On the outside of a robot's upper arm, a round pocket 146 across gives access to the screws of a joint. Once they are tight the pocket must be closed against coolant and chips, yet open again for service. Round it lies a flat face with four M5 threads, 12 deep, on a 164 circle at 45° to the arm's length. The screw heads in the pocket stay about 39 below that face. A cable bush stands 122 from the pocket's centre at its nearest edge. Only splashes and the arm's own motion load the part. We build 100 arms a year with one each.

With 39 of room under the face, the lid can be flat: a disc of 2 mm mild steel, laser-cut and powder coated. A domed or moulded cap would need a tool and gain nothing here.

The diameter is 178, 14 more than the screw circle. An M5 button head is 9.5 across, so it ends 2.2 inside the rim, and the disc laps the pocket by 16 all round. It also stays 33 clear of the cable bush.

Four 5.5 holes leave the screws 0.5 of play. They match the threads at 45° and repeat every quarter turn, so the lid goes on in any of four positions. With no load but splashes, four screws are enough to keep 2 mm sheet down on the casting. They don't make it tight, though: they stand 116 apart, and bare sheet would stop chips but let coolant creep in under the rim. So the lid is fitted on an unbroken 3 mm bead of oil-proof sealant that stays elastic, laid on the 6 of face between the pocket and the holes, and its screws are tightened while the bead is wet; the lid can still be prised off for service, and then needs a new bead.

The model, in build123d:

```python
"""Elbow cap."""

import math
from functools import cache
from build123d import *

SHEET = 2
HUB_CAP_PCDS = (234, 164)
CLEARANCE = {3: 3.4, 4: 4.5, 5: 5.5, 6: 6.6, 8: 9, 10: 11, 12: 13.5, 16: 18}
WAYS = {"+X": (1, 0, 0), "-X": (-1, 0, 0), "+Y": (0, 1, 0), "-Y": (0, -1, 0), "+Z": (0, 0, 1), "-Z": (0, 0, -1)}


def polar(radius, angle, centre=(0, 0)):
    return centre[0] + radius * math.cos(math.radians(angle)), centre[1] + radius * math.sin(math.radians(angle))


def circle(pcd, count, start=0, centre=(0, 0)):
    return [polar(pcd / 2, start + k * 360 / count, centre) for k in range(count)]


def point(way, level, uv):
    """A point on the plane square to way; uv are the other two coordinates, in the order x, y, z."""
    coordinates = list(uv[:2])
    coordinates.insert("XYZ".index(way[1]), level)
    return Vector(*coordinates)


def seat(way, level, uv=(0, 0)):
    """The place of a screw, bearing or motor on a face that looks along way."""
    return Plane(point(way, level, uv), (0, 1, 0) if way[1] == "X" else (1, 0, 0), WAYS[way]).location


def seats(way, level, points):
    return [seat(way, level, uv) for uv in points]


class Turned(BasePartObject):
    """A half section of (diameter, z) or (diameter, z, chamfer) corners, revolved about z."""

    def __init__(self, *corners, mode=Mode.ADD):
        spots, section = [Vector(c[0] / 2, 0, c[1]) for c in corners], []
        for k, corner in enumerate(corners):
            ends = (spots[k - 1], spots[(k + 1) % len(spots)])
            section += [spots[k] + (end - spots[k]).normalized() * corner[2] for end in ends] if len(corner) > 2 else [spots[k]]
        super().__init__(Solid.revolve(Face(Wire.make_polygon(section)), 360, Axis.Z), mode=mode)


def disc(d, z0, z1, bore=0, mode=Mode.ADD):
    Turned((bore, z0), (d, z0), (d, z1), (bore, z1), mode=mode)


def drilled(d, depth):
    disc(d, -depth, 0, mode=Mode.SUBTRACT)


@cache
def hub_cap(pcd):
    """Fitted on a bead of elastic sealant inside its screw holes, which isn't drawn."""
    with BuildPart() as cap:
        disc(pcd + 14, 0, SHEET)
        with Locations(seats("+Z", SHEET, circle(pcd, 4, 45))):
            drilled(CLEARANCE[5], SHEET)
    return cap.part


result = hub_cap(HUB_CAP_PCDS[1])
```
